- Holds a sensor magnet on the end of a turning steel shaft, so that a chip on a circuit board can read the shaft's angle.
- Datum: the shaft's lower end face, z = 0, on its axis.
- Shaft: a ground bore of 7.0 mm, 12.5 mm deep, open downwards.
- Magnet: 6 mm across, 2.5 mm thick, magnetised across its diameter. Its lower face must sit at z = −25.5, centred on the axis.
- A fixed tube with a 9 mm bore surrounds the part from just below the shaft to z = −21.
- Turns at up to 130°/s and carries no load but the magnet. Grease may be present.
- Needed: 600 a year.

An off-centre magnet reads as an angle error, so everything here serves concentricity. The material must also leave the magnet's field alone, which rules out plain steel. 6061-T6 bar turns quickly and is non-magnetic.

The stud is 6.975 mm across and 12 mm long. That gives 0.025 mm in the bore for adhesive and 0.5 mm at its end, so the shoulder seats on the shaft. The body is 8 mm across and runs 0.5 mm clear of the tube all round. It is 25.5 mm long, which brings the magnet to its height.

The pocket is 6.05 mm across and 2.5 mm deep, so the glued magnet ends flush. About 1 mm of wall remains round it. Bright bar held in a collet keeps stud and pocket true to each other. Both outer ends have a 0.3 mm lead-in.

The model, in build123d:

```python
"""Magnet carrier. Its stud centres it in the output shaft, and it holds the magnet over the board. Origin in its shoulder"""

import math
from build123d import *

LEAD_IN = 0.3
MOTOR_FACE = -12
SUMP = -13.5
BEARINGS = {"6002": (15, 32, 9), "6001": (12, 28, 8), "606": (6, 17, 6), "625": (5, 16, 5), "695": (5, 13, 4)}  # bore, outside, width
GAP = 0.5
SHAFT_END = SUMP - BEARINGS["6001"][2]
REGISTER = [(7, 12.5), (6.8, 14)]  # the ground bore for the magnet carrier, and the drilled hole behind it
MOTOR_L = 35
MAGNET_D, MAGNET_H, MAGNET_PLAY, MAGNET_Z = 6, 2.5, 0.05, MOTOR_FACE - MOTOR_L
CARRIER_D, CARRIER_L, STUD_D, STUD_L = 8, SHAFT_END - MAGNET_Z, REGISTER[0][0] - 0.025, REGISTER[0][1] - GAP
UP = (Align.CENTER, Align.CENTER, Align.MIN)
DOWN = (Align.CENTER, Align.CENTER, Align.MAX)


def half_section(points):
    """A face to revolve about z, from (radius, height) corners."""
    with BuildSketch(Plane.XZ) as section:
        with BuildLine():
            Polyline(*points, close=True)
        make_face()
    return section.sketch


def bore(z, way, steps, mouth=LEAD_IN, point=False):
    """The section of a stepped hole that starts at height z and goes up (1) or down (-1). steps: diameter, depth of its end."""
    radius = steps[0][0] / 2
    points, depth = [(0, 0), (radius + mouth, 0)], mouth
    for d, end in steps:
        points += [(d / 2, depth), (d / 2, end)]
        depth = end
    points.append((0, depth + point * steps[-1][0] / 2 / math.tan(math.radians(70))))
    return half_section([(r, z + way * h) for r, h in dict.fromkeys(points)])


def cut_bores(places, section):
    """Takes a revolved hole out of the part in hand at each place."""
    hole = revolve(section, Axis.Z, mode=Mode.PRIVATE)
    with Locations(*places):
        add(hole, mode=Mode.SUBTRACT)


def circles(part, d, z):
    return [edge for edge in part.edges().filter_by(GeomType.CIRCLE) if abs(edge.radius - d / 2) + abs(edge.center().Z - z) < 0.01]


with BuildPart() as carrier:
    Cylinder(CARRIER_D / 2, CARRIER_L, align=DOWN)
    Cylinder(STUD_D / 2, STUD_L, align=UP)
    chamfer(circles(carrier, STUD_D, STUD_L) + circles(carrier, CARRIER_D, -CARRIER_L), LEAD_IN)
    cut_bores([(0, 0)], bore(-CARRIER_L, 1, [(MAGNET_D + MAGNET_PLAY, MAGNET_H)]))

result = carrier.part
```
